The free end of an enclosed linear axis needs an end cap, 60 a year, that keeps out dust and wire ends, takes knocks from passing hands and anchors the axis's sealing foil. Heights count from the supporting beam and widths from the axis's middle: the side covers it closes are 65 mm wide overall and reach from 15 to 66 mm, with a top that is flat for 17.5 mm to either side of the middle and slopes from there to 63 mm at the 4 mm rounded shoulders, and the block behind has M4 threads 17 mm to either side at 29 mm height. The foil, 32 mm wide, runs out over the top at 66 mm and is held there by a bar 8 mm wide, whose two M3 screws stand 5.5 mm to either side of the middle.

The cap sees only knocks and the light pull of the foil, so plastic will do. Sixty a year do not pay for a mould, and I mill it from red acetal, which cuts cleanly and holds a thread.

Its outline follows the side covers, 65 mm wide and from 15 to 66 mm high, so no edge stands out. The thickness of 9 mm comes from the top face, which has to seat an 8 mm bar. The two M3 threads go down from there in mid-thickness, 8 mm deep, because plastic threads want length.

The M4 screws pass through at 17 mm to either side. Their button heads lie in counterbores 9 mm wide and 3.5 mm deep, below the face, with 5.5 mm of acetal left under them. A 0.8 mm chamfer runs round the front edge for the hands that brush past. It takes 0.3 mm of the seat from under the bar, which still bears on 7.7 mm of its 8 mm width, enough for the foil's light pull.

The part in CadQuery (millimetres):

```python
"""X front cap."""

import math
import cadquery as cq

CAP_T = 9
CAP_EDGE = 0.8
CROWN = 3
width, height, skirt = 65, 66, 15
corner, cap_corner = 4, 1.5
strip = 32
cap_screw = (17, 29)
clamp_screw = 5.5
PITCH = {3: 0.5}
CLEARANCE = {4: 4.5}
POINT = math.tan(math.radians(20))  # of a 140 degree drill

out, flat = width / 2, strip / 2 + 1.5


def pilot_hole(m, depth):
    """Diameter and depth of the drill that goes before a tap."""
    return m - PITCH[m], depth + 3 * PITCH[m]


def tapped(m, depth):
    """A blind tapped hole, downwards from the origin."""
    d, drilled = pilot_hole(m, depth)
    return (
        cq.Workplane("XZ")
        .polyline([(0, 0), (m / 2, 0), (m / 2, -depth), (d / 2, -depth), (d / 2, -drilled), (0, -drilled - POINT * d / 2)])
        .close()
        .revolve(360, (0, 0), (0, 1))
    )


cap = (
    cq.Workplane("YZ")
    .polyline([(out, skirt), (out, height - CROWN), (flat, height), (-flat, height), (-out, height - CROWN), (-out, skirt)])
    .close()
    .extrude(-CAP_T)
)
cap = cap.edges("|X").edges(">>Z[-2]").fillet(corner)
cap = cap.edges("|X").edges(">>Z").fillet(10)
cap = cap.edges("|X").edges("<<Z").fillet(cap_corner)
cap = cap.faces("<X").edges().chamfer(CAP_EDGE)

# housing screws
cap = (
    cap.copyWorkplane(cq.Workplane("ZY", origin=(-CAP_T, 0, 0)))
    .pushPoints([(cap_screw[1], side * cap_screw[0]) for side in (-1, 1)])
    .cboreHole(CLEARANCE[4], 9, 3.5)
)

# clamp screws
for side in (-1, 1):
    cap = cap.cut(tapped(3, 8).translate((-CAP_T / 2, side * clamp_screw, height)))

result = cap
```
